One rib of a hollow drone wing, ahead of the aileron. It holds the skins' shape and brings their air load to the spar.

- Datum: the wing's leading edge at this station, and its flat underside. Distances run backwards.
- Wing section: chord 215 mm, 27 mm thick, with skins of 0.7 mm.
- Spar: a 20 mm tube, 79.9 back and 13.4 up.
- Nose strip: 2 mm thick, lying flat 8 mm up, from 2.9 to 16 mm back. It is notched from its rear edge forward, to about 9 mm back, to take the rib.
- The web that closes the wing ahead of the aileron has its front face 150.2 mm back.
- Thin leads pass about 110 back and 11 up.
- The next ribs are 90 and 100 mm away. Air load at 3 g: about 17 N.
- 300 a year, two per aircraft.

With only 17 N to carry, weight and position matter more than strength. I cut the rib by laser from 2 mm birch plywood, whose edges take glue well, and varnish it.

The outline lies 0.85 mm inside the wing's surface: 0.7 for the skin and 0.15 for glue. The spar hole is 20.2 mm across and leaves about 2.5 mm of wood above and below.

The nose is cut off 4.3 mm behind the leading edge, and a slot 2.2 mm wide reaches back to 9 mm. It crosses the notch in the nose strip, and the two set the rib's place and angle without a jig. The tail stops 0.2 mm short of the web.

Two windows, one on each side of the spar, leave rims of about 4 mm. The rear one also passes the leads.

CAD program (CadQuery, mm):

```python
"""Eighth wing rib.

x runs forward and z up from the flat underside; the leading edge at this station lies at x = -36.1.
"""

import math
import cadquery as cq

SKIN = 0.7
BOND = 0.15  # glue line between a skin and what it is bonded to
SEAM = 0.08  # half the glue line between two half shells
PLY = 2
ROOT_CHORD = 322
PANEL_LENGTH = 1412
TIP_CHORD = 150
TIP_SWEEP = 58
NOSE_HEIGHT, NOSE_RUN, EDGE = 0.0375, 0.14, 1.6  # flat-bottomed aerofoil, 12.5% thick: shares of the chord; trailing edge
CROWN = (0.18, 0.108, -0.559, 0.2335)  # its upper face, in powers 1/2, 1, 2 and 3 of the chord's share
SPAR_X, SPAR_ROOT_Z, SPAR_TIP_Z = -116, 20, 9.4
MID_SPAR = (20, 1)
RIB_STATIONS = (120, 196, 304, 400, 500, 700, 790, 880, 980, 1078, 1290)
NOSE_STRIP = (2, 9, 16)
AILERON_U, AILERON = (608, 1173), dict(nose=(7.7, 5.7), chord=(62, 44))


def window(a, ra, b, rb):
    """A slot between two circles of different size."""
    a, b = cq.Vector(*a), cq.Vector(*b)
    way = (b - a).normalized()
    lean = (ra - rb) / (b - a).Length
    p, q = (way * lean + cq.Vector(-way.y, way.x) * (k * math.sqrt(1 - lean * lean)) for k in (-1, 1))
    start, far, back = a + p * ra, b + p * rb, a + q * ra
    return (
        cq.Workplane("XZ")
        .moveTo(start.x, start.y)
        .lineTo(far.x, far.y)
        .threePointArc(b + way * rb, b + q * rb)
        .lineTo(back.x, back.y)
        .threePointArc(a - way * ra, start)
        .close()
        .extrude(PLY, both=True)
    )


def chord_at(u):
    return ROOT_CHORD + (TIP_CHORD - ROOT_CHORD) * u / PANEL_LENGTH


def nose_at(u):
    return -TIP_SWEEP * u / PANEL_LENGTH


def crown(chord, share):
    return chord * (NOSE_HEIGHT + sum(k * share ** p for k, p in zip(CROWN, (0.5, 1, 2, 3)))) + SEAM + (EDGE - SEAM) * share


def wing_top(u, x):
    return crown(chord_at(u), (nose_at(u) - x) / chord_at(u))


def upper_face(chord, nose, inset=0, head=0, tail=1):
    """Points along the upper face from the nose back, inset into the wing."""
    points = []
    for k in range(25):
        t = head ** 0.5 + (tail ** 0.5 - head ** 0.5) * k / 24
        nx, nz = crown(chord, (t + 1e-6) ** 2) - crown(chord, t * t), 2e-6 * chord * t
        size = math.hypot(nx, nz)
        dx, dz = (0, inset * size / nz) if k == 24 else (inset * nx / size, inset * nz / size)
        points.append((nose - chord * t * t - dx, crown(chord, t * t) - dz))
    return points


def lower_nose(chord, nose, inset=0, head=0):
    """Points round the lower nose, back to where the flat bottom begins."""
    a, b, first = NOSE_RUN * chord, NOSE_HEIGHT * chord - SEAM, math.acos(1 - head / NOSE_RUN)
    points = []
    for k in range(15):
        t = first + (math.pi / 2 - first) * k / 14
        nx, nz = b * math.cos(t), -a * math.sin(t)
        size = math.hypot(nx, nz)
        points.append((nose - a + a * math.cos(t) - inset * nx / size, b - b * math.sin(t) - inset * nz / size))
    return points


def wing_room(u, tail=0.9):
    """The section inside the skins, less the glue line."""
    inset, head = SKIN + BOND, 0.01
    top = upper_face(chord_at(u), nose_at(u), inset, head, tail)
    bottom = lower_nose(chord_at(u), nose_at(u), inset, head)[::-1]
    return (
        cq.Workplane("XZ")
        .spline(top, parameters=list(range(len(top))))
        .lineTo(top[-1][0], inset)
        .lineTo(*bottom[0])
        .spline(bottom, parameters=list(range(len(bottom))))
        .close()
    )


def lightening(u, front, rear, rim):
    """A window in a wing rib, between two places along the chord."""
    radii = [(wing_top(u, x) - 2 * (SKIN + rim)) / 2 for x in (front, rear)]
    ends = [front - radii[0], rear + radii[1]]
    radii = [min(r, (wing_top(u, x) - 2 * (SKIN + rim)) / 2) for r, x in zip(radii, ends)]
    return window((ends[0], wing_top(u, ends[0]) / 2), radii[0], (ends[1], wing_top(u, ends[1]) / 2), radii[1])


def hinge_x(u):
    share = (u - AILERON_U[0]) / (AILERON_U[1] - AILERON_U[0])
    root, tip = AILERON["chord"]
    return nose_at(u) - chord_at(u) + root + (tip - root) * share


def wing_nose_notch(u):
    """Blunts a rib's nose and slots it for the nose strip."""
    droop = math.atan(NOSE_HEIGHT * (ROOT_CHORD - TIP_CHORD) / PANEL_LENGTH)
    height = NOSE_HEIGHT * ROOT_CHORD - SEAM - u * math.sin(droop)  # the plane of the nose's seam
    seam = cq.Workplane("XZ", origin=(nose_at(u), 0, height))
    slot = seam.rect(2 * NOSE_STRIP[1], PLY + 0.2).extrude(PLY, both=True)
    blunt = seam.rect(2 * NOSE_STRIP[0] + 4.6, 40).extrude(PLY, both=True)
    return slot.union(blunt)


u = RIB_STATIONS[7]

web = AILERON["nose"][0] + 1.5  # the closing web's back, ahead of the hinge
end = hinge_x(u) + web + PLY + 0.2
spar_z = SPAR_ROOT_Z - u * (SPAR_ROOT_Z - SPAR_TIP_Z) / PANEL_LENGTH
spar_r = MID_SPAR[0] / 2 + 0.1

rib = (
    wing_room(u + PLY / 2, (nose_at(u + PLY / 2) - end) / chord_at(u + PLY / 2))
    .extrude(PLY / 2, both=True)
    .cut(cq.Workplane("XZ", origin=(SPAR_X, 0, spar_z)).circle(spar_r).extrude(PLY, both=True))
    .cut(wing_nose_notch(u))
    .cut(lightening(u, nose_at(u) - 0.09 * chord_at(u), SPAR_X + spar_r + 7, 4))
    .cut(lightening(u, SPAR_X - spar_r - 7, max(end + 7, nose_at(u) - 0.72 * chord_at(u)), 4))
)

result = rib
```
